Keep a ball bearing from walking out of its seat in a robot's forearm. The bearing is 78 mm outside, and its outer ring is 2.7 mm thick, so its inner edge is at 72.6 mm. It ends 1 mm below the casting's face and has to stay free to float by that much. Round the seat the face is 108 mm wide, with a wall beyond, and has four M5 threads on a 92 mm circle, at 45° to the forearm. A 60 mm journal turns in the middle and stands 1 mm proud of the face. There is no steady thrust. The yearly need is 150.

With no steady thrust, a flat ring is enough, cut by laser from 3.04 mm S235 sheet and left flat.

Its 73 mm hole covers 2.5 mm of the bearing's outer ring all round, and stays 6.5 mm clear of the turning journal, which pokes into it. Because the cap lies on the casting and not on the bearing, the 1 mm of float is kept.

The outside is 106 mm, so it drops into the 108 mm face with 1 mm to spare. Four 5.5 mm holes on the 92 mm circle take the M5 screws, and leave about 4 mm of metal to the outer edge.

The model, in FreeCAD:

```python
"""Bearing cap."""

import math
import FreeCAD as App
import Part
from FreeCAD import Vector

PLATE = {"1/16": 1.52, "3/32": 2.28, "1/8": 3.04, "3/16": 4.76, "3/8": 9.53, "1/2": 12.7, "5/8": 15.88, "3/4": 19.05}
CLEARANCE = {3: 3.4, 4: 4.5, 5: 5.5, 6: 6.6, 8: 9, 10: 11, 12: 13.5}


def ring(pcd, count, start=0.0):
    return [polar(pcd / 2, start + 360 * k / count) for k in range(count)]


def polar(r, angle):
    return r * math.cos(math.radians(angle)), r * math.sin(math.radians(angle))


CAP_D, CAP_BORE = 106, 73
CAP_HOLES = ring(92, 4, 45)


def sleeve(bore, d, start, end):
    base = Vector(0, 0, start)
    return Part.makeCylinder(d / 2, end - start, base).cut(Part.makeCylinder(bore / 2, end - start, base))


cap = sleeve(CAP_BORE, CAP_D, 0, PLATE["1/8"])
cap = cap.cut([Part.makeCylinder(CLEARANCE[5] / 2, PLATE["1/8"], Vector(x, y, 0)) for x, y in CAP_HOLES])

result = cap
Part.show(result)
```
